A servo's lead leaves through a notch in the end wall of its bottom cover. We need the piece that sits there, so that a tug on the lead doesn't reach the solder joints and the wires don't chafe.

Take the wall's outside face as datum. The wall is 1.75 mm thick. The notch is 6 mm wide and open at the top until the case closes; then it is 2.6 mm high. Inside there is room 9 mm wide and 3.5 mm deep behind the wall, and once the case is closed it too is 2.6 mm high, up to the control board. Outside, stay within 3.5 mm of the wall.

Three wires, each 1.3 mm across, pass side by side. They are threaded through before soldering. Expect some grease, and up to 80 °C. Yearly need: 20,000.

A piece that must grip wires and also fill a notch wants to be soft, and grease is near, so it is moulded in nitrile rubber.

Two flanges, 7.8 mm wide and 1 mm thick, straddle the wall and pass a pull on the lead into it. They stand 1.85 mm apart, 0.1 mm more than the wall, so the piece drops in from the open top. The neck between them is 6 mm wide, like the notch.

The piece is 3 mm high. When the case closes to 2.6 mm it is squeezed by 0.4 mm, and that clamps the wires. Their slot is 3.9 × 1.3 mm, exactly three wires wide, so there is no slack to take up first. It is formed by a core drawn out lengthways.

Outside, a 1.5 mm nose narrows to 5.7 mm and supports the wires a little beyond the wall. The piece stands out 2.5 mm in all.

CAD program (build123d, mm):

```python
"""Strain relief. Two flanges straddle the bottom cover's wall, whose outside is y = 0."""

from build123d import *

SLIP = 0.05  # with LIP_T and RIM, it makes up the wall's thickness
END_PLAY = 0.1
LIP_T = 0.9
RIM = 0.8
BOTTOM_WALL = RIM + SLIP + LIP_T
WIRE_D = 1.3
RELIEF_W, RELIEF_H, RELIEF_FLANGE_W, RELIEF_FLANGE_T, RELIEF_NOSE_L, RELIEF_NOSE_W = 6, 3, 7.8, 1, 1.5, 5.7


def relief_passage():
    """The slot that grips the three wires."""
    with BuildPart() as passage:
        with BuildSketch(Plane.XZ.offset(BOTTOM_WALL + END_PLAY + RELIEF_FLANGE_T)):
            SlotOverall(3 * WIRE_D, WIRE_D)
        extrude(amount=-(BOTTOM_WALL + END_PLAY + 2 * RELIEF_FLANGE_T + RELIEF_NOSE_L))
    return passage.part


neck, flange, back, tip = RELIEF_W / 2, RELIEF_FLANGE_W / 2, -BOTTOM_WALL - END_PLAY, RELIEF_FLANGE_T + RELIEF_NOSE_L
with BuildPart() as relief:
    with BuildSketch():
        Polygon((0, back - RELIEF_FLANGE_T), (flange, back - RELIEF_FLANGE_T), (flange, back), (neck, back), (neck, 0), (flange, 0),
                (flange, RELIEF_FLANGE_T), (RELIEF_NOSE_W / 2, tip), (0, tip), align=None)
        mirror(about=Plane.YZ)
    extrude(amount=RELIEF_H / 2, both=True)
    add(relief_passage(), mode=Mode.SUBTRACT)

result = relief.part
```
